A mini servo's upper cover closes its gear room, holds shaft and gear pins, and sits on a panel at z 19.45 mm by four 4.2 mm holes on 42.2 × 7.3, open outwards by 2.4. From the plan's centre, it meets a 35.5 × 15 case at z 16.5, with a 2 mm dowel at x −14.8, keys 13.26 across at x 6.3, lips 13.1 across from x −13.25 to −0.64 (keys and lips reach z 17.4), and 1.6 mm screws at x ±15.95, y ±5.7 reaching z 21.45; it takes a 6 × 10 × 2.5 bearing at x −6 (top z 28.2, 94 N sideways), a shaft that leaves through the roof above it, 5.94 mm thick there and in a greased hole, and pins of 1.4 at x 2.55 (about 60 N) and 1.3 at x 10.05, both to z 27.55, with gears below z 25.45 and 21.05. Wheels of 12.84 (x −6, z 21.05 to 25.45), 12.26 (x 2.55, z 18.15 to 20.75) and 12.3 (x 10.05, to z 17.85) turn inside, a 7.2 × 11.3 label goes on top, and 50,000 a year must keep out dripping water.

Bearing and pin loads decide the inside. The bearing sits in a ring with a 1.2 mm wall, joined to both side walls, and six crush ribs centre it. Each pin has a round boss with a web to both walls, because the teeth push the pins sideways. The 1.3 mm pin's seat reaches down to z 21.2, close over its gear, and has 0.04 mm play so that closing the cover does not strain the pin.

I mould it in PA6-GF30. Walls and roof are 1.8 mm and thin to about 0.85 beside the wheels, since a 15 mm width leaves no more. The mounting tabs are 2 mm thick, with a 0.2 mm fillet along their upper roots.

The dowel enters a ribbed socket, and the screws form their threads in 1.3 mm pilots, 7.5 mm deep. A shallow frame on the roof protects the label's edge.

CAD program (CadQuery, mm):

```python
"""Top cover."""

import math
import cadquery as cq

LENGTH, WIDTH, CORNER_R = 35.5, 15, 1.5
FULL_WALL, DRAFT = 1.8, 0.5  # the cover's walls and roof; the draft in degrees
WALL, FLOOR = 0.85, 0.9  # what is left of the walls at the seam and beside the wheels, and the thickness of the case's deck under the gears; the wall round the dowel's socket, before draft and play
Z_SEAM = 16.5
LEAD_IN = 0.25
DOWEL_X = -14.8
DOWEL_D = 2
DOWEL_DEPTH = 7.5
DOWEL_GRIP = 0.04
RIB, RIB_H, ROOT_R = 1, 0.9, 0.2
SCREW_X = 15.95
SCREW_Y = 5.7
PILOT_D = 1.3
PILOT_DEPTH = 7.5
BOSS_R = 1.7
SKIRT_R, EDGE_R, FINE_R = 1.05, 0.3, 0.15
Z_END, Z_STEP, Z_SHOULDER, Z_TOP, Z_FRAME, Z_BOSS = 24.8, 27.2, 28, 28.5, 28.9, 29
SHOULDER_X0, SHOULDER_X1, STEP_RUN = -9.3, 9.1, 0.45
BLOCK_X0, BLOCK_X1, BLOCK_W = -13.2, 14.15, 12.8
BLOCK_SLOPE, BLOCK_LEAN = 60, 3
FRAME_X0, FRAME_X1, FRAME_LEAN = 3, 11.5, 10
RECESS_L, RECESS_W = 7.5, 11.6
TOP_BOSS_D, SHAFT_HOLE_D = 12.2, 6.25
TAB_SPAN, TAB_W, TAB_R, Z_TAB, TAB_T = 48, 14.2, 1, 19.45, 2
MOUNT_X, MOUNT_Y, MOUNT_D, MOUTH_W = 42.2, 7.3, 4.2, 2.4  # mini servo pattern, for rubber grommets
SKIRT_X = 16.75  # the mould's parting steps up to the tabs here
# Gears: module, count, shift, tip and root; tip and root are radii
FIRST_PINION, SECOND_WHEEL = (0.3, 10, 0.5, 1.92, 1.24), (0.3, 40, -0.5, 6.15, 5.5)
THIRD_WHEEL = (0.4, 29, -0.25, 6.13, 5.26)
THIRD_PINION, OUTPUT_WHEEL = (0.55, 9, 0.05, 3.12, 1.94), (0.55, 22, 0, 6.42, 5.31)
FIRST_FACE, SECOND_FACE, THIRD_FACE, OUTPUT_FACE = 0.8, 1.7, 2.6, 4.4
GAP = 0.2  # between mouldings that pass each other
GEAR_FLOAT, WHEEL_GAP = 0.15, 0.3  # end play on the pins; wheels that overlap stay twice as far apart
LONG_PIN_D = 1.4
SHORT_PIN_D = 1.3
PIN_BOSS_D = 3.4
BORE_PLAY = 0.04
SEAT_PLAY = 0.01
FIT, CRUSH, CRUSH_R = 0.1, 0.09, 0.4  # taken off a ribbed seat's size where its lead-in ends; the ribs' grip on a bearing; the ribs' radius


def centres(pinion, wheel):
    module, count, shift = pinion[:3]
    return round(module * ((count + wheel[1]) / 2 + shift + wheel[2]), 2)


OUTPUT_X = -6
MIDDLE_X = OUTPUT_X + centres(THIRD_PINION, OUTPUT_WHEEL)
SECOND_X = MIDDLE_X + centres(FIRST_PINION, SECOND_WHEEL)
Z_DECK_UNDER = 14
Z_DECK = Z_DECK_UNDER + WALL
Z_FIRST = Z_DECK + GAP
Z_SECOND = Z_FIRST + FIRST_FACE + WHEEL_GAP
Z_THIRD = Z_SECOND + SECOND_FACE + WHEEL_GAP
Z_OUTPUT = Z_THIRD + THIRD_FACE + WHEEL_GAP
Z_GEAR_TOP, Z_SECOND_TOP = Z_OUTPUT + OUTPUT_FACE, Z_OUTPUT
Z_PIN_TOP = 27.55
UPPER_BEARING = (6, 10, 2.5)
RING_T = 0.55
RING_RELIEF = 0.1
SEAT_WALL = 1.2
Z_SEAT = 28.2
SHAFT_FLOAT = 0.1
Z_UPPER_BEARING = Z_SEAT - UPPER_BEARING[2]
TAPER = math.tan(math.radians(DRAFT))


def level(z, x=0):
    return cq.Workplane("XY", origin=(x, 0, z))


def outline(inset=0, radius=CORNER_R):
    return cq.Sketch().rect(LENGTH - 2 * inset, WIDTH - 2 * inset).vertices().fillet(radius)


def room_plan(inset):
    """The inside of a case part: its outline less the walls and the four screw bosses."""
    return (
        cq.Sketch()
        .rect(LENGTH - 2 * inset, WIDTH - 2 * inset)
        .rarray(2 * (SCREW_X + BOSS_R), 2 * (SCREW_Y + BOSS_R), 2, 2)
        .rect(4 * BOSS_R, 4 * BOSS_R, mode="s")
        .reset()
        .vertices(cq.selectors.BoxSelector((-SCREW_X, -SCREW_Y, -1), (SCREW_X, SCREW_Y, 1)))
        .fillet(BOSS_R)
    )


def drafted(plan, z_from, z_to):
    """A plan extruded from one height to another, its walls leaning in on the way."""
    return level(z_from).placeSketch(plan).extrude(z_to - z_from, taper=DRAFT)


def turned(*points, x=0):
    """A body of revolution about an upright axis at x, from (radius, height) points."""
    return cq.Workplane("XZ", origin=(x, 0, 0)).polyline(points).close().revolve(360, (0, 0, 0), (0, 1, 0))


def seat(diameter, z_mouth, z_floor, lead, x=0):
    """The room of a round seat, with a lead-in at its mouth."""
    r = diameter / 2
    return turned((0, z_mouth), (r + lead, z_mouth), (r, z_mouth + lead), (r, z_floor), (0, z_floor), x=x)


def ribbed_seat(diameter, grip, z_mouth, z_floor, x):
    """The room of a round seat whose six narrow ribs take up the mould's scatter, and centre what is pushed in."""
    depth = z_floor - z_mouth
    ribs = level(z_mouth, x).polarArray((diameter - grip) / 2 + CRUSH_R, 30, 360, 6).circle(CRUSH_R).extrude(depth)
    return (
        level(z_mouth, x)
        .circle((diameter + BORE_PLAY) / 2)
        .extrude(depth)
        .cut(ribs)
        .union(seat(diameter - FIT, z_mouth, z_floor, LEAD_IN, x))
    )


def bearing_seat(bearing, z_mouth, z_floor):
    """The room for an outer ring on the output's axis, with a shoulder that touches this ring only."""
    diameter = bearing[1]
    relief = level(z_floor, OUTPUT_X).circle(diameter / 2 - RING_T).extrude(RING_RELIEF)
    return ribbed_seat(diameter, CRUSH, z_mouth, z_floor, OUTPUT_X).union(relief)


def shoulders(inset=0):
    """The top cover's full-width body with its sloping shoulders, or what lies so far inside it."""
    end, low = LENGTH / 2, Z_SEAM - 2
    profile = (
        cq.Workplane("XZ", origin=(0, WIDTH, 0))
        .polyline([(-end - 2, low), (end + 2, low), (end + 2, Z_END), (end, Z_END), (SHOULDER_X1 + STEP_RUN, Z_STEP),
                   (SHOULDER_X1, Z_SHOULDER), (SHOULDER_X0, Z_SHOULDER), (-end, Z_END), (-end - 2, Z_END)])
        .close()
    )
    if inset:
        profile = profile.offset2D(-inset, "intersection")
    return profile.extrude(2 * WIDTH)


def raised_block(inset=0):
    """The narrower block on the shoulders, with the label's frame, or what lies so far inside it."""
    low, high = Z_END - 1 - 2 * inset, Z_FRAME + 1
    run = (Z_TOP - low) / math.tan(math.radians(BLOCK_SLOPE))
    side, lean = BLOCK_W / 2 - inset, math.tan(math.radians(BLOCK_LEAN))
    flare = (Z_FRAME - Z_TOP) * math.tan(math.radians(FRAME_LEAN))
    frame = [] if inset else [(FRAME_X1 + flare, Z_TOP), (FRAME_X1, Z_FRAME), (FRAME_X0, Z_FRAME), (FRAME_X0 - flare, Z_TOP)]
    profile = (
        cq.Workplane("XZ", origin=(0, WIDTH, 0))
        .polyline([(BLOCK_X0 - run, low), (BLOCK_X1 + run, low), (BLOCK_X1, Z_TOP), *frame, (BLOCK_X0, Z_TOP)])
        .close()
    )
    if inset:
        profile = profile.offset2D(-inset, "intersection")
    foot, top = side + (Z_TOP - low) * lean, side + (Z_TOP - high) * lean
    sides = (
        cq.Workplane("YZ", origin=(-LENGTH, 0, 0))
        .polyline([(-foot, low), (foot, low), (top, high), (-top, high)])
        .close()
        .extrude(2 * LENGTH)
    )
    block = profile.extrude(2 * WIDTH).intersect(sides)
    if not inset:
        block = block.edges("not <Z").fillet(FINE_R)
    return block


def cover_room(inset):
    """What lies so far inside the top cover's walls and roof."""
    return (
        shoulders(inset)
        .union(raised_block(inset))
        .intersect(drafted(outline(inset, EDGE_R), Z_SEAM, Z_BOSS))
    )


def tabs():
    """Both mounting tabs, each with two open holes and a fillet along its root."""
    z_top = Z_TAB + TAB_T
    root_x = LENGTH / 2 - (z_top + ROOT_R - Z_SEAM) * TAPER
    holes = level(Z_TAB).rarray(MOUNT_X, MOUNT_Y, 2, 2).circle(MOUNT_D / 2).extrude(TAB_T)
    mouths = level(Z_TAB).rarray(TAB_SPAN, MOUNT_Y, 2, 2).rect(TAB_SPAN - MOUNT_X, MOUTH_W).extrude(TAB_T)
    pair = (
        level(Z_TAB)
        .rect(TAB_SPAN, TAB_W)
        .extrude(TAB_T)
        .edges("|Z")
        .fillet(TAB_R)
        .cut(holes)
        .cut(mouths)
        .edges("|Z")
        .filter(lambda e: abs(e.Center().x) > MOUNT_X / 2 and abs(e.Center().y) < MOUNT_Y / 2 + MOUNT_D / 2)
        .fillet(EDGE_R)
    )
    foot_x, bend, reach = root_x + ROOT_R, ROOT_R * math.sqrt(0.5), WIDTH / 2 - CORNER_R
    root = (
        cq.Workplane("XZ", origin=(0, reach, z_top))
        .moveTo(-foot_x, 0)
        .lineTo(foot_x, 0)
        .threePointArc((foot_x - bend, ROOT_R - bend), (root_x, ROOT_R))
        .lineTo(-root_x, ROOT_R)
        .threePointArc((bend - foot_x, ROOT_R - bend), (-foot_x, 0))
        .close()
        .extrude(2 * reach)
    )
    return pair.union(root).cut(level(0).rect(2 * SKIRT_X, WIDTH).extrude(Z_TOP))


ring_r, z_ring = UPPER_BEARING[1] / 2 + SEAT_WALL, Z_UPPER_BEARING + SHAFT_FLOAT
z_long_boss, z_short_boss, z_rib = Z_GEAR_TOP + GEAR_FLOAT, Z_SECOND_TOP + GEAR_FLOAT, Z_TOP - FULL_WALL - RIB_H

# the gear room
inside = level(0).rect(LENGTH, WIDTH).extrude(Z_THIRD + GAP)  # the walls are thin only round the lips and the wheels
for x, wheel, z_top in ((OUTPUT_X, OUTPUT_WHEEL, z_ring), (MIDDLE_X, THIRD_WHEEL, Z_OUTPUT + GAP)):
    r = wheel[3] + WHEEL_GAP
    inside = inside.union(turned((0, Z_SEAM), (r + (z_top - Z_SEAM) * TAPER, Z_SEAM), (r, z_top), (0, z_top), x=x))
inside = inside.union(cover_room(FULL_WALL)).intersect(drafted(room_plan(WALL), Z_SEAM, Z_TOP))
# boss for the dowel
boss = cq.Sketch().push([((DOWEL_X - LENGTH / 2) / 2, 0)]).slot(DOWEL_X + LENGTH / 2, DOWEL_D + 2 * FLOOR)
inside = inside.cut(drafted(boss, Z_TOP, Z_SEAM))
# bearing ring, joined to both walls
inside = inside.cut(level(z_ring, OUTPUT_X).circle(ring_r).extrude(Z_TOP - z_ring))
inside = inside.cut(level(z_ring, OUTPUT_X).rect(ring_r, WIDTH).extrude(Z_TOP - z_ring))
for x, z_boss, z_web in ((MIDDLE_X, z_long_boss, z_rib), (SECOND_X, z_short_boss, z_short_boss + WHEEL_GAP)):
    boss = cq.Sketch().push([(x, 0)]).circle(PIN_BOSS_D / 2)  # a boss for each pin
    inside = inside.cut(drafted(boss, Z_TOP, z_boss))
    web = cq.Sketch().push([(x, 0)]).rect(RIB + GAP, WIDTH)  # and a web that takes the teeth's push to both walls
    inside = inside.cut(drafted(web, Z_TOP, z_web))
# a rib from the ring to both bosses
inside = inside.cut(level(z_rib, (OUTPUT_X + SECOND_X) / 2).rect(SECOND_X - OUTPUT_X, RIB).extrude(Z_TOP - z_rib))

cover = (
    drafted(outline(), Z_SEAM, Z_BOSS)
    .intersect(shoulders())
    .edges()
    .filter(lambda e: e.BoundingBox().zmin > Z_END - 0.1)
    .fillet(EDGE_R)
    .union(raised_block())
)
# round boss
cover = (
    cover.union(level(Z_TOP, OUTPUT_X).circle(TOP_BOSS_D / 2).extrude(Z_BOSS - Z_TOP, taper=FRAME_LEAN))
    .edges(">Z")
    .fillet(FINE_R)
)
# label recess
cover = cover.cut(
    level(Z_TOP, (FRAME_X0 + FRAME_X1) / 2)
    .rect(RECESS_L, RECESS_W)
    .extrude(Z_FRAME - Z_TOP)
    .edges("|Z")
    .fillet(EDGE_R)
)
# skirts under the tabs
skirt_h = Z_TAB + TAB_T - Z_SEAM
skirts = (
    level(Z_SEAM)
    .placeSketch(outline(radius=SKIRT_R))
    .extrude(skirt_h)
    .cut(level(Z_SEAM).rect(2 * SKIRT_X, 2 * WIDTH).extrude(skirt_h))
)
cover = cover.union(skirts).union(tabs()).cut(inside)
cover = cover.cut(level(Z_SEAT, OUTPUT_X).circle(SHAFT_HOLE_D / 2).extrude(Z_BOSS - Z_SEAT))
# Seats for the bearing, the pins, the dowel and the screws
cover = cover.cut(bearing_seat(UPPER_BEARING, z_ring, Z_SEAT))
for x, seat_d, z_boss in ((MIDDLE_X, LONG_PIN_D + SEAT_PLAY, z_long_boss), (SECOND_X, SHORT_PIN_D + BORE_PLAY, z_short_boss)):
    cover = cover.cut(seat(seat_d, z_boss, Z_PIN_TOP + GEAR_FLOAT, GAP, x))
cover = cover.cut(ribbed_seat(DOWEL_D, DOWEL_GRIP, Z_SEAM, Z_SEAM + DOWEL_DEPTH, DOWEL_X))
pilot = seat(PILOT_D, Z_SEAM, Z_SEAM + PILOT_DEPTH, GAP)
for x in (-SCREW_X, SCREW_X):
    for y in (-SCREW_Y, SCREW_Y):
        cover = cover.cut(pilot.translate((x, y, 0)))

result = cover
```
